- Stiffens one end of a thin clamp band and takes the thread of its clamp screw, so the fitter needs no loose nut.
- Datum: the screw's axis.
- The band's end is flat stainless strip, 0.3 mm thick and 9 mm wide. It runs from 5.8 mm below the axis to 3 mm above it and has a 3.4 mm hole. The plate is joined to it permanently.
- Behind the band's end stands a plastic lug. It touches the band only from 2.1 mm above the axis upward; below that it draws back, by 0.1 mm at the axis and 0.4 mm at the end's lower edge, where the band pulls.
- Screw: M3, tightened to 0.8 N m. Its tip reaches 5.2 mm beyond the band's outer face.
- The screw is undone and retightened whenever the sensor is moved.
- Oily factory air; no copper-based metal.
- Need: 12,000 a year, two in each product.

At 0.8 N m an M3 screw pulls with about 0.8 / (0.2 × 0.003) = 1,330 N. In flat 1.2 mm sheet that would put 1,330 / (0.6 × π × 2.68 × 1.2) = 220 MPa of shear on the thread, more than annealed 304 can take without yielding. A collar drawn 1.1 mm out of the sheet brings the thread to 2.3 mm and the shear to about 115 MPa. A thicker plate would do the same but weigh more and be harder to pierce.

The plate is stamped from stainless 304, like the strip, so the two can be spot-welded. Its outline follows the band's end, 9 × 8.8 mm, with 0.8 mm corners that do not catch fingers. The collar is 4.2 mm across and faces away from the band, which leaves the welded side flat. The screw still passes its end by 2.9 mm. The collar needs π/4 × (4.2² − 2.5²) × 1.1 = 9.8 mm³ of metal, and the 2.5 mm tapping hole frees at most π/4 × 2.5² × 1.2 = 5.9 mm³. So a dome is drawn up from the strip first, then pierced and pressed to size, and the outline is cut last.

Full torque will leave the plate slightly bent. Between the lug's edge and the band's pull the screw bends it with 1,330 × 2.1 × 5.8 / 7.9 = 2,050 N mm, and across the hole the plate and its collar yield right through at about 3.6 mm³ × 210 MPa = 760 N mm. The lug, 0.1 mm behind the band at the axis, then stops it. How much bend stays is still to be tested.

CAD program (build123d, mm):

```python
"""Tapped plate."""

from build123d import *

SCREW_Z = 7.3
BAND_W = 9
EAR_Z, EAR_TOP = 1.5, 10.3  # lower and upper edge of the band's end, on the same scale as SCREW_Z
PLATE_T, PLATE_CORNER = 1.2, 0.8
SCREW_D = 3
BURR_L = 1.1  # drawn collar of the tapped plate
ON_BASE = (Align.CENTER, Align.CENTER, Align.MIN)


def end_plate():
    """The plate without its hole. Origin on the screw's axis, at the band's outer face; z away from the band, y up."""
    with BuildPart() as plate:
        with BuildSketch():
            with Locations((0, EAR_Z - SCREW_Z)):
                RectangleRounded(BAND_W, EAR_TOP - EAR_Z, PLATE_CORNER, align=(Align.CENTER, Align.MIN))
        extrude(amount=PLATE_T)
    return plate.part


with BuildPart() as plate:
    add(end_plate())
    Cylinder((SCREW_D + PLATE_T) / 2, PLATE_T + BURR_L, align=ON_BASE)
    Hole(SCREW_D / 2)

result = plate.part
```
